A welding robot's turret turns on a fixed base. Under the turret a steel stop dog sweeps round at up to 157 mm from the turning axis, and hands and spatter must be kept away from it at the front and both sides.

Heights count from the base's underside, x forward from the axis.

- The base offers two flat seats, 166 mm to the left and right of the axis, from about x = −127 to −95 mm and 29 to 140 mm high. Each has three M5 threads at x = −111 mm, at heights 48, 86 and 124 mm.
- The foot's top is at 28 mm and the turning turret's underside at 176 mm. Touch neither.
- Ahead of the axis, an earth screw and lifting eyes on the foot leave room out to a radius of 175 mm.
- On the left, a grease plug at x = −22 mm, height 102 mm, must be reachable with a hexagon key without removing anything bolted.
- 400 a year.

The part has to wrap three sides and land on two parallel seats, so its wall is a U of one piece, without joints. It is a laser-cut strip of 3 mm steel DC01, rolled to a half round of 166 mm inside radius between two straight tails. A closing plate of the same steel is welded into each tail, and the whole is powder-coated. The radius leaves 9 mm to the stop dog.

The strip runs from 31 to 172 mm high, which leaves 3 mm over the foot and 4 mm under the turning turret. The tails end at x = −128 mm, at the rear edge of the seats. They let the guard slide on from the front.

A plain U would let hands in at the rear of both sides. When the dog passes there, the turret above it is round, 168 mm in radius, with only a 36 mm wide lug standing out over the dog. Beside the lug, the gap between the round and the straight tail grows from 3 mm at x = −40 mm to 34 mm at x = −104 mm, wide enough for fingers to reach the dog. So each tail has a 3 mm plate inside its top edge from x = −40 mm back. Its inner edge is 166 mm from the axis, which is 2 mm in under the round and 9 mm from the dog. Its rear edge is bent down to a height of 147 mm, 2 mm above the base, and shuts the way in from behind. On the left, the plate ends at x = −104 mm, 2 mm in front of a boss on the base. On the right, it runs on to x = −116 mm, because the base's own collar round the rear begins only at x = −112 mm.

The plates are welded from below, so that no bead stands up towards the turret. They stay 130 mm from the centre line, and pass the ring of 128 mm radius under the turret as the guard slides on. The turret must face forward for this, as the plates would strike the dog if it stood at the side.

Six 6 mm holes take the M5 screws with 0.5 mm of play each way, enough for a rolled part. A 32 mm hole lies in front of the grease plug, in the straight part of the wall, where a blind rubber grommet closes it and pulls out by hand.

The model, in OpenSCAD:

```openscad
// Base guard.

$fn = 96;

eps = 0.01;

SHEET_THICK = 3.04;
GUARD_R = 166;
GUARD_TAIL = -128;
GUARD_LOW = 31;
GUARD_TOP = 172;
GUARD_SCREWS = [for (z = [48, 86, 124]) [-111, z]];
GUARD_HOLE = 6;
// closing plates inside the tails' top edges
PLATE_FRONT = -40;
PLATE_REAR_RIGHT = -116;  // -Y
PLATE_REAR_LEFT = -104;   // +Y
PLATE_INNER = 130;
PLATE_LOW = 147;
BEND_R = 4;
GROMMET_HOLE = 32;
J1_OUTLET = [-22, 102];

function arc(centre, r, from, to, step) =
    [for (a = [from:step:to]) centre + r * [cos(a), sin(a)]];

// A half round with straight tails towards -x.
module guard_outline(r, tail) {
    polygon(concat(arc([0, 0], r, -90, 90, 1), [[tail, r], [tail, -r]]));
}

module plate_section(rear) {
    t = SHEET_THICK;
    under = GUARD_TOP - t;
    bend = [rear + t + BEND_R, under - BEND_R];
    polygon(concat(
        [[PLATE_FRONT, under], [PLATE_FRONT, GUARD_TOP]],
        arc(bend, BEND_R + t, 90, 180, 3),
        [[rear, PLATE_LOW], [rear + t, PLATE_LOW]],
        arc(bend, BEND_R, 180, 90, -3)
    ));
}

// Fills the gap between the -Y tail and the turret's round; its rear edge is bent down to the base.
module closing_plate(rear) {
    difference() {
        translate([0, -PLATE_INNER, 0])
            rotate([90, 0, 0])
                linear_extrude(GUARD_R + SHEET_THICK / 2 - PLATE_INNER)  // runs into the tail's wall
                    plate_section(rear);
        translate([0, 0, PLATE_LOW - 1])
            cylinder(r = GUARD_R, h = GUARD_TOP - PLATE_LOW + 2, $fn = 360);
    }
}

module guard() {
    difference() {
        translate([0, 0, GUARD_LOW])
            linear_extrude(GUARD_TOP - GUARD_LOW)
                difference() {
                    guard_outline(GUARD_R + SHEET_THICK, GUARD_TAIL);
                    guard_outline(GUARD_R, GUARD_TAIL - 1);
                }
        for (p = GUARD_SCREWS)
            translate([p[0], 0, p[1]])
                rotate([90, 0, 0])
                    cylinder(d = GUARD_HOLE, h = 4 * GUARD_R, center = true);
        translate([J1_OUTLET[0], GUARD_R - eps, J1_OUTLET[1]])
            rotate([-90, 0, 0])
                cylinder(d = GROMMET_HOLE, h = SHEET_THICK + 2 * eps);
    }
    closing_plate(PLATE_REAR_RIGHT);
    mirror([0, 1, 0]) closing_plate(PLATE_REAR_LEFT);
}

guard();
```
